The nut in a microscope's fine focus knob must be hidden, yet service staff have to reach it. Design the closure, which the user sees and touches.

- The knob is ABS and has a round recess, 34.54 mm across and 3 mm deep. Just above the recess's floor runs a groove, 35.16 mm across and 0.95 high.
- The floor is a narrow ledge that starts at 33.6 mm diameter. Inside it the knob is open, and the shaft ends 0.5 mm below the ledge.
- The closure should lie flush with the knob's end.
- It is pushed in by hand, without cement, stays in when the knob is turned and wiped with alcohol, and comes out with a thin blade without marking the knob.
- There are two on every stand, so 1,200 a year.

A disc of 34.4 x 3 mm fills the recess flush, with 0.07 mm of play all round. It is moulded in ABS like the knob it sits in, so both look alike and take the same wiping.

Four barbs hold it, each 20° long. They stand 0.29 mm beyond the mouth of the recess, which is 0.29/17.3 = 1.7% of its radius, little enough for ABS to spring back. Between the barbs the knob's wall is free to give, which a barb all round would prevent. A slope 0.6 mm high leads them in. Above it their back slopes in again at 45° and catches under the groove's upper edge, with 0.06 mm of play. A square shoulder would lock 0.29 mm behind that edge, and the cap would not come out unharmed. The sloped back rides out when the cap is lifted, yet it is steeper than the lead-in with its 31°, so the cap goes in more easily than it comes out.

The underside is hollowed by 1.4 mm. That leaves a plate of 1.6 mm and a rim of about 1.2, close enough in thickness for the visible face not to sink.

On one side the edge is cut back by 1 mm to a flat, and the rim behind it is left out, so that the blade gets under the plate. With a flat of 0.35 mm and the rim in place it would find nothing to lift, since the rim stands on the ledge. The gap is 1.07 mm wide and the plate 1.4 thick there, so a blade that leans by 15° has 1.07 cos 15° - 1.4 sin 15° = 0.67 mm of room, enough for one of 0.4 mm. It levers on the knob's end, where a strip of tape is laid under it first, so that it leaves no mark.

Between the flat and the ledge a slit of 0.6 mm stays open. The nut is hidden all the same: a look through the slit towards it falls by more than 45°, so it would reach the middle over 10 mm below the shaft's end, deeper than the nut sits.

The mould's gate sits on the flat too, at the plate's edge, so its mark does not stand out into the fit. The mould parts at the barbs' crest, steps up to the plate's underside at the flat, and needs no slides.

CAD program (FreeCAD, mm):

```python
"""Knob cap."""

import FreeCAD as App
import Part
from FreeCAD import Vector

CAP_D = 34.5
CAP_T, CAP_CATCH, CAP_BARB_Z, CAP_FLAT = 3, 0.31, 0.6, 1

O, Z = Vector(0, 0, 0), Vector(0, 0, 1)

r, crest = CAP_D / 2 - 0.05, CAP_D / 2 + CAP_CATCH

# the barb's back slopes at 45 degrees, so that the cap comes out again
points = [(r - 0.5, 0), (r, 0), (crest, CAP_BARB_Z), (r - 0.5, CAP_BARB_Z + crest - r + 0.5)]
profile = Part.makePolygon([Vector(x, 0, z) for x, z in points + points[:1]])
barb = Part.Face(profile).revolve(O, Z, 20)

# the hollow underneath, rounded where its wall meets the floor
hollow = Part.makeCone(r - 1.2, r - 1.3, 1.4)
hollow = hollow.makeFillet(0.5, [e for e in hollow.Edges if e.CenterOfMass.z > 1.3])

# turned so that the cylinder's seam falls on the flat
part = Part.makeCylinder(r, CAP_T).rotated(O, Z, 180)
part = part.cut(hollow)
part = part.multiFuse([barb.rotated(O, Z, 35 + 90 * k) for k in range(4)])
# a flat for the gate and the blade
part = part.cut(Part.makeBox(CAP_FLAT + 1, 12, CAP_T, Vector(-r - 1, -6, 0)))
# no rim behind it: the blade gets under the plate, which is 1.4 thick here
part = part.cut(Part.makeBox(5, 12, CAP_T - 1.4, Vector(-r - 1, -6, 0)))

result = part.removeSplitter()
Part.show(result)
```
